- Handle of a folding multitool: half the grip of its shears, and the housing for pliers, knife and hook.
- Datum: tail pivot axis, rear outer face z = 0, y toward the top pivot at y = 91.5. The twin handle meets it at x = 9.4.
- Both pivots: 5.97 mm barrels, 24.6 mm long under the head, through stacks 22.4 mm long starting at z = 1.2.
- It stops against tang heels reaching x = -8: at y = -2.0 (z 4.9 to 7.4) and y = 94.3 (z 12.9 to 19.9). Each pushes with 3.6 kN.
- Detent leaves on the inner face x = -6.7: 1.6 mm rivets at y 19.3 (z 5.3) and 72.2 (z 16.4); locating holes 1.7 mm at y 22.6 and 68.9.
- A catch dimple, 2.6 mm, drops into the rear at (6.4, 80.8).
- Fingers reach the knife's nail slot from the rear: x 3.8, y 43 to 56. A thumb reaches lock leaves at x over 6.2, y 87 to 91.
- Closing must push a shear blade's back at x = 4.0, y 63, z 2.4 to 4.9.
- Carries an 80 mm rule. Wet use; 30,000 a year.

The heels want a solid edge at x = -6.7 to -7.9 and the barrels want two walls, so the part is a U-channel. On the 2.5 mm heel, 3.6 kN over 1.2 mm of sheet gives about 1200 MPa. That calls for 420 stainless at 48 HRC.

A progressive die cuts and bends it, with 1.8 mm inside radii. Both pivots are then reamed in line to 6 mm, so the barrels run true through both walls.

The front wall is curled in 70 degrees along the seam, which gives the hand a round edge. The rear wall is cut back to x = 0.4 between y 41 and 71 for the nail, and at the top for the thumb. A 3 mm tab bent up from the rear wall pushes the blade's back. Half-sheared pegs, 0.5 mm high, locate the leaves without extra parts.

The front has a recess 0.35 mm deep, which leaves 0.85 mm of wall. Beside it the rule's V-grooves are cut 0.25 mm deep, running out over the bend.

CAD program (CadQuery, mm):

```python
"""Middle frame."""

from math import radians, sin, tan
import cadquery as cq

PIVOT_X, PIVOT_Y = 9.4, 91.5  # pivots from the seam between the frames, and from each other
WEB_IN = 6.7  # pivot to the inside of a web
TOP_STOP, TAIL_STOP = 2.8, 2.0  # a web ends so far past its pivot, and meets a heel there
BORE = 6.0
SHEET = 1.2
WASHER_T = 0.4
SPACER_L = 3.3
TOOL_T = 2.0
LOCK_T = 0.8
JAW_T = 7.0
Z_SHEAR = SHEET + SPACER_L + WASHER_T
Z_KNIFE = Z_SHEAR + WASHER_T
Z_HOOK = Z_KNIFE + TOOL_T + LOCK_T + WASHER_T
Z_DISCS = Z_HOOK + TOOL_T + LOCK_T + 2 * WASHER_T
Z_JAW = Z_DISCS + 2 * WASHER_T + JAW_T / 2
DEPTH = Z_JAW + JAW_T / 2 + WASHER_T + SPACER_L + SHEET
BEND = 1.5 * SHEET
WEB_OUT, WALL_X, SEAM_X = WEB_IN + SHEET, WEB_IN - BEND, 0.1 - PIVOT_X
TAIL_LOBE, TOP_LOBE, TAIL_Y, TOP_Y = 5.3, 5.7, 0.6, PIVOT_Y + TOP_STOP
LIP_ANGLE, LIP_FROM, RELIEF = 70, 12.5, 1.6
LIP_X = SEAM_X + (BEND + SHEET) * sin(radians(LIP_ANGLE))
FINGER_X, FINGER_Y, THUMB_X = -0.4, (41, 71), -6.2  # the rear walls are cut back at the nail slots and at the locks
RECESS = [(3.2, 6, 1.1), (3.2, 85, 1.1), (-4.1, 77.3, 4), (-4.1, 13.8, 4)]  # its floor; the sides slope at 45 degrees
RECESS_DEPTH = 0.35
RULE_FROM, RULE_LENGTH, TICK_DEPTH, TICK_ANGLE = 4.8, 80, 0.25, 60
TICK_ENDS = {10: 3.8, 5: 4.4, 1: 4.9}  # inner end of every tenth, fifth and single tick
LEAF_W = 4.6
LEAF_PEG = 22.6
LEAF_RIVET = 19.3
RIVET_D = 1.6
RIVET_HOLE = 1.7
PEG_H = 0.5
MIDDLE_LEAVES = [(0, 1, SHEET + BEND + LEAF_W / 2), (PIVOT_Y, -1, Z_JAW)]  # pivot, way to the root, level
DETENT_AT = (-3.0, 80.8)
DETENT_HOLE = 2.7
REST_Y = 61.5
REST_W = 3.0
REST_X = 5.4 - PIVOT_X


def round_corner(sketch, x, y, radius):
    corner = cq.selectors.NearestToPointSelector((x, y, 0))
    return sketch.reset().vertices(corner).fillet(radius).reset()


def outline(corners):
    points = [c[:2] for c in corners]
    sketch = cq.Sketch().polygon([*points, points[0]])
    for corner in corners:
        if len(corner) == 3:
            sketch = round_corner(sketch, *corner)
    return sketch.reset()


def frame_wall(front):
    """The flat part of a frame's wall."""
    if front:
        top = [(WALL_X, TOP_Y)]
        seam = [(LIP_X, TOP_Y), (LIP_X, LIP_FROM), (LIP_X + 0.5, LIP_FROM, 0.45), (LIP_X + 0.5, LIP_FROM - RELIEF, 1.1), (SEAM_X, LIP_FROM - RELIEF, 0.6)]
    else:
        low, high = FINGER_Y
        top = [(WALL_X, TOP_Y), (THUMB_X, TOP_Y, 0.6), (THUMB_X, 87, 3), (SEAM_X, 84, 2)]
        seam = [(SEAM_X, high + 4, 3), (FINGER_X, high, 4), (FINGER_X, low, 6), (SEAM_X, low - 6, 4)]
    wall = outline([(SEAM_X, TAIL_Y, 1), (0, TAIL_Y), (0, -TAIL_STOP), (WALL_X, -TAIL_STOP), *top, *seam])
    wall = wall.circle(TAIL_LOBE).clean()
    wall = round_corner(wall, -TAIL_LOBE, TAIL_Y, 1.5)
    wall = wall.push([(0, PIVOT_Y)]).circle(TOP_LOBE).clean()
    if front:
        wall = round_corner(wall, -TOP_LOBE, TOP_Y, 2)
    return wall.reset().push([(WALL_X + 5, 50)]).rect(10, 120, mode="s").reset()


def leaf_seats(leaves, distance):
    return [(y + way * distance, z) for y, way, z in leaves]


def tick_end(mm):
    return next(x for every, x in TICK_ENDS.items() if mm % every == 0)


web = (
    cq.Workplane("XZ", origin=(0, TOP_Y, 0))
    .moveTo(WALL_X - 0.1, 0)
    .lineTo(WALL_X, 0)
    .tangentArcPoint((WEB_OUT, SHEET + BEND), relative=False)
    .lineTo(WEB_OUT, DEPTH - SHEET - BEND)
    .tangentArcPoint((WALL_X, DEPTH), relative=False)
    .lineTo(WALL_X - 0.1, DEPTH)
    .lineTo(WALL_X - 0.1, DEPTH - SHEET)
    .lineTo(WALL_X, DEPTH - SHEET)
    .tangentArcPoint((WEB_IN, DEPTH - SHEET - BEND), relative=False)
    .lineTo(WEB_IN, SHEET + BEND)
    .tangentArcPoint((WALL_X, SHEET), relative=False)
    .lineTo(WALL_X - 0.1, SHEET)
    .close()
    .extrude(TOP_Y + TAIL_STOP)
)
rear_wall = cq.Workplane("XY").placeSketch(frame_wall(False)).extrude(SHEET)
front_wall = cq.Workplane("XY", origin=(0, 0, DEPTH)).placeSketch(frame_wall(True)).extrude(-SHEET)

# The edge of the front wall, curled in from LIP_X on
lip_axis_z = DEPTH - SHEET - BEND
lip = (
    cq.Workplane("YZ", origin=(LIP_X, 0, 0))
    .moveTo(LIP_FROM, DEPTH - SHEET)
    .rect(TOP_Y - LIP_FROM, SHEET, centered=False)
    .revolve(LIP_ANGLE, (0, lip_axis_z, 0), (-1, lip_axis_z, 0))
)

recess = (
    cq.Workplane("XY", origin=(0, 0, DEPTH - RECESS_DEPTH))
    .placeSketch(outline(RECESS))
    .extrude(RECESS_DEPTH, taper=-45)
)
bores = cq.Workplane("XY").pushPoints([(0, 0), (0, PIVOT_Y)]).circle(BORE / 2).extrude(DEPTH)

web_face = cq.Workplane("YZ", origin=(WEB_OUT, 0, 0))
peg_seats = leaf_seats(MIDDLE_LEAVES, LEAF_PEG)
pegs = web_face.pushPoints(peg_seats).circle(RIVET_D / 2).extrude(-(SHEET + PEG_H))
dimples = web_face.pushPoints(peg_seats).circle(RIVET_D / 2).extrude(-PEG_H)
rivet_holes = web_face.pushPoints(leaf_seats(MIDDLE_LEAVES, LEAF_RIVET)).circle(RIVET_HOLE / 2).extrude(-SHEET)

wall_rest = (
    cq.Workplane("XZ", origin=(0, REST_Y + REST_W, 0))
    .moveTo(FINGER_X, 0)
    .lineTo(REST_X + SHEET + BEND, 0)
    .tangentArcPoint((REST_X, SHEET + BEND), relative=False)
    .lineTo(REST_X, Z_SHEAR)
    .lineTo(REST_X + SHEET, Z_SHEAR)
    .lineTo(REST_X + SHEET, SHEET + BEND)
    .tangentArcPoint((REST_X + SHEET + BEND, SHEET), relative=False)
    .lineTo(FINGER_X, SHEET)
    .close()
    .extrude(REST_W)
)
detent = (
    cq.Workplane("XY")
    .center(-DETENT_AT[0] - PIVOT_X, DETENT_AT[1])
    .circle(DETENT_HOLE / 2)
    .extrude(SHEET)
)

half = TICK_DEPTH * tan(radians(TICK_ANGLE / 2))
tick = cq.Workplane("YZ").polyline([(0, -TICK_DEPTH), (half, 0), (-half, 0)]).close().extrude(WEB_OUT).val()
ticks = cq.Compound.makeCompound(
    [tick.moved(cq.Location((tick_end(mm), RULE_FROM + mm, DEPTH))) for mm in range(RULE_LENGTH + 1)]
)

frame = (
    web.union(rear_wall)
    .union(front_wall)
    .union(lip)
    .cut(recess)
    .union(pegs)
    .cut(dimples)
    .cut(rivet_holes)
    .union(wall_rest)
    .cut(bores)
    .cut(detent)
    .cut(ticks)
)

result = frame.mirror("YZ")
```
